Close a GL45 glass neck on a culture flask with a cap that a gloved hand can turn; 6,000 are needed a year. From the glass rim, the 45 x 4 mm thread runs from 6.5 to 19 mm down, and a glass bead leaves 24 mm clear. The bore is 30 mm, slightly opened over the top 0.6 mm. A plastic pouring ring, 41.6 mm across, stands 3 mm above the rim and may serve as the stop.

The cap must seal against splashes and pouring without a loose gasket, at no more than 4 N·m. Loosened by a full turn, it must vent the flask during steam sterilising at 121 °C.

With no gasket allowed, the cap itself must give at the seal. I mould it in PP with an unscrewing core and a central gate. A plug lip 0.7 mm thick hangs from the ceiling and swells to 30.4 mm, so it enters the bore 0.2 mm tight a side; being thin, it follows a bore that isn't quite round. The ceiling then lands on the pouring ring, which stops the cap and seals a second time.

The lip is 6.5 mm long and so reaches 3.5 mm below the rim. A full turn lifts it 4 mm, clear of the rim, so the flask still vents when the lip has expanded in the heat.

The skirt ends 20.6 mm below the rim, clear of the glass bead. Forty round ribs give grip above a plain band 54 mm across. The closing torque, estimated at 1.8 N·m, needs testing on first mouldings.

The part in CadQuery (millimetres):

```python
"""Sidearm cap. z = 0 is the ceiling."""

from math import radians, tan
import cadquery as cq

DRAFT = 1  # degrees, on mouldings
GL_THREAD = 45
GL_BORE = 30
SIDE_D, SIDE_DEPTH, SIDE_TOP, SIDE_BAND = 54, 23.6, 2, 6.5
SIDE_CORE_R, SIDE_RIBS, SIDE_RIB_D = 24.6, 40, 2.4
SIDE_MOUTH_R, SIDE_MOUTH_H = 23.5, 3.5
SEAL_H = 3  # ceiling to rim, and the height of the pouring ring, which the ceiling lands on and clamps
SEAL_L, SEAL_T, SEAL_NOSE, SEAL_PRESS = 6.5, 0.7, 1, 0.2


def taper(height):
    return height * tan(radians(DRAFT))


def outline(points):
    """A sketch through the corners (u, v), or (u, v, radius) where one is rounded."""
    corners = [point[:2] for point in points]
    sketch = cq.Sketch().polygon(corners + corners[:1])
    for u, v, *radius in points:
        if radius:
            sketch.vertices(cq.selectors.NearestToPointSelector((u, v, 0))).fillet(radius[0]).reset()
    return sketch


def turned(points):
    """The profile (r, z) revolved about Z."""
    return cq.Workplane("XZ").placeSketch(outline(points)).revolve(360, (0, 0, 0), (0, 1, 0))


def rib(core_r, d, low, high):
    """A round grip rib on +X that leans with the skirt's draft."""
    cone = cq.Solid.makeCone(d / 2, d / 2 - taper(high - low) * 0.6, high - low)
    return (
        cq.Workplane(obj=cone)
        .edges(">Z")
        .fillet(d / 4)
        .rotate((0, 0, 0), (0, 1, 0), -DRAFT / 2)
        .translate((core_r - 0.1 * d, 0, low))
    )


band_z, bore_r = SIDE_BAND - SIDE_DEPTH, GL_THREAD / 2
root_r = GL_BORE / 2
skirt = [
    (0, SIDE_TOP), (SIDE_CORE_R - taper(SIDE_TOP - band_z), SIDE_TOP, 1), (SIDE_CORE_R, band_z), (SIDE_D / 2 - taper(SIDE_BAND), band_z, 0.6),
    (SIDE_D / 2, -SIDE_DEPTH), (SIDE_MOUTH_R + 0.3, -SIDE_DEPTH), (SIDE_MOUTH_R, SIDE_MOUTH_H - SIDE_DEPTH - 1), (bore_r, SIDE_MOUTH_H - SIDE_DEPTH), (bore_r, 0, 0.8),
]
lip = [
    (root_r, 0, 0.5), (root_r, -SEAL_H), (root_r + SEAL_PRESS, SEAL_NOSE - SEAL_L, 1), (root_r - 0.1, -SEAL_L),
    (root_r - 0.5, -SEAL_L), (root_r - SEAL_T, 0, 0.5), (0, 0),
]
grip = rib(SIDE_CORE_R + 0.2, SIDE_RIB_D, band_z - 0.5, SIDE_TOP - 0.3).val()
ribs = cq.Workplane("XY").polarArray(0, 0, 360, SIDE_RIBS).eachpoint(lambda loc: grip.moved(loc))
cap = turned(skirt + lip).union(ribs)

result = cap
```
